- Covers a ring of set screws where two links of a robot arm join, and keeps splashes off them.
- Datum: the coupling's shoulder face and axis.
- Two seats, both 75 mm in diameter. One runs from 1.1 to 8.7 mm, between a 78 mm rim and an open end; a housing turns past 0.3 mm beyond that end. The other is 8.2 mm long and starts at the shoulder face.
- Eight M4 holes lie 3.8 mm from the face.
- It must pass over the 78 mm rim by hand, come off for service and go on again.
- Coffee, steam and cleaning agents; no load.
- 800 a year, one pattern for both seats.

One band has to fit both seats, so the shorter one sets its width: 7.6 mm. On the longer seat that leaves 0.3 mm at each side, and the screw holes are covered on both.

The band holds by its own stretch, without glue, so that it can be rolled off to reach the screws. Its bore is 73.4 mm on a 75 mm seat, a stretch of about 2 %. Passing the 78 mm rim takes 6 %, which is easy by hand.

EPDM stands up to steam, water and cleaning agents. The ring is pressed in a mould as a closed loop, with no seam to open.

Unstretched, the wall is 2.3 mm thick and the outside 78 mm. On its seat the band stands about 0.8 mm proud of the rim, with its edges broken by 0.3 mm.

CAD program (CadQuery, mm):

```python
"""Elbow band. z = 0 is its end nearer the coupling's shoulder face: 1.1 mm from that face on the seat behind the rim, 0.3 mm on the other."""

import math
import cadquery as cq

ELBOW_R = 39
BAND_W = 7.6
BAND_T = 1.5
BAND_STRETCH = 0.02

seat = math.floor(10 * (ELBOW_R - BAND_T) * (1 - BAND_STRETCH)) / 10

band = (
    cq.Workplane("XY")
    .circle(ELBOW_R)
    .extrude(BAND_W)
    .edges("%CIRCLE")
    .chamfer(0.3)
    .faces(">Z")
    .workplane()
    .hole(2 * seat)
)

result = band
```
